Between two acetal gears on a toy car's axle we need an intermediate gear that reduces by 32:12 on its input and again on its output. It runs loose on a fixed, greased 2 mm steel pin, parallel to the axle and 11 mm from it.

All teeth are module 0.5, 20 degrees. Along the axle, from the car's middle:

- driving pinion, 12 teeth, shift +0.3: 18.75 to 23.25 mm
- driven gear, 32 teeth, shift −0.3: 24.1 to 27.8 mm; its hub, 3 mm in radius, starts at 23.7
- fixed faces that keep your gear in place: 19.65 and 28.4 mm

The driven gear delivers up to 0.08 N m at 545 rpm, both ways. Quantity: 400,000 a year.

Both stages share one centre distance, so the part is a 32-tooth wheel and a 12-tooth pinion moulded as one piece. Nothing has to be pressed together or can slip.

Both neighbours are acetal. Nylon against acetal wears less than acetal on itself, so this gear is PA6. Both rows of teeth lie in the same half of the mould, which keeps them concentric.

The wheel is 3 mm wide and ends at 23.2 mm, because its tip would otherwise strike the driven gear's hub. The pinion fills the rest. It takes 0.08 N m / 8 mm = 10 N, about 18 MPa at the tooth root. Its +0.3 shift thickens the root, and about 1.5 mm of nylon remains between root and bore.

The bore has 0.12 mm of clearance on the pin. The gear is 8.4 mm long in 8.75 mm of room, and small end bosses take any rubbing.

The model, in build123d:

```python
"""Lay gear. z runs outward along the pin, from the gear's inner end, which lies 19.8 mm from the car's middle."""

import math
from functools import cache
from build123d import *

MODULE = 0.5
SHIFT = 0.3
BACKLASH = 0.05
Z_MOTOR = 8
Z_PINION = 12
Z_GEAR = 32
GEAR_FACE = 3
LAY_L = 8.4
GEAR_BOSS = 0.4
PINION_D = 5.2
PIN_D = 2
RUN = 0.12


def outline(points, z=0.0, grow=0.0):
    """A closed wire at height z through corners (x, y, radius), moved outward by grow."""
    spots = [Vector(p[0], p[1], z) for p in points]
    hand = math.copysign(1, sum(a.cross(b).Z for a, b in zip(spots, spots[1:] + spots[:1])))
    corners = []
    for k, spot in enumerate(spots):
        u, v = (spot - spots[k - 1]).normalized(), (spots[(k + 1) % len(spots)] - spot).normalized()
        turn = math.atan2(u.cross(v).Z, u.dot(v))
        spot += Vector(u.Y + v.Y, -u.X - v.X) * (hand * grow / (1 + u.dot(v)))
        r = points[k][2] if len(points[k]) > 2 else 0
        r = r and max(r + grow * hand * math.copysign(1, turn), 0.2)
        reach = r * math.tan(abs(turn) / 2)
        corners.append((spot - u * reach, spot + (v - u).normalized() * (r / math.cos(turn / 2) - r), spot + v * reach, r))
    edges = []
    for (a, mid, b, r), following in zip(corners, corners[1:] + corners[:1]):
        edges += ([Edge.make_three_point_arc(a, mid, b)] if r else []) + [Edge.make_line(b, following[0])]
    return Wire(edges)


def turned(profile, place=Location()):
    """A solid of revolution about the z of place, from corners (radius, z, corner radius)."""
    return Solid.revolve(Plane.XZ * Face(outline(profile)), 360, Axis.Z).moved(place)


def teeth(module, count, shift=0.0, backlash=BACKLASH):
    """The outline of a 20 degree involute gear, with a tooth on +x."""
    pitch, pressure = module * count / 2, math.radians(20)
    base, root, tip = pitch * math.cos(pressure), pitch + module * (shift - 1.25), pitch + module * (shift + 1)
    involute = lambda r: math.tan(math.acos(base / r)) - math.acos(base / r)
    half = lambda r: (module * (math.pi / 2 + 2 * shift * math.tan(pressure)) - backlash) / (2 * pitch) + involute(pitch) - involute(max(r, base))
    at = lambda r, a: Vector(r * math.cos(a), r * math.sin(a))
    radii = (root, (max(root, base) + tip) / 2 - module / 5, tip)
    flanks = [[at(r, k * math.tau / count + way * half(r)) for r in radii[::-way]] for k in range(count) for way in (-1, 1)]
    return Face(Wire([e for f, g in zip(flanks, flanks[1:] + flanks[:1]) for e in (Edge.make_three_point_arc(*f), Edge.make_line(f[-1], g[0]))]))


UP = (Align.CENTER, Align.CENTER, Align.MIN)


def bore(d, z0, z1, lead=0.3):
    """A bore with a lead-in at z0."""
    return turned([(0, z0), (d / 2 + lead, z0), (d / 2, z0 + lead), (d / 2, z1), (0, z1)])


def compound_gear(count, length, shaft, hub):
    """A wheel and the pinion of the next stage, with this count of teeth, in one piece that runs free on its shaft."""
    with BuildPart() as gear:
        extrude(Plane.XY.offset(GEAR_BOSS + GEAR_FACE) * teeth(MODULE, count, SHIFT), length - GEAR_FACE - 2 * GEAR_BOSS + 0.2, dir=(0, 0, 1))
        if count == Z_MOTOR:
            Cylinder(PINION_D / 2, length, align=UP, mode=Mode.INTERSECT)
        extrude(Plane.XY.offset(GEAR_BOSS) * teeth(MODULE, Z_GEAR, -SHIFT), GEAR_FACE, dir=(0, 0, 1))
        Cylinder(shaft / 2 + hub, length, align=UP)
        Cylinder(shaft / 2 + 0.95, GEAR_BOSS, align=UP)
        add(bore(shaft + RUN, 0, length, 0.2), mode=Mode.SUBTRACT)
    return gear.part


@cache
def make_lay_gear():
    return compound_gear(Z_PINION, LAY_L, PIN_D, 0.95)


result = make_lay_gear()
```
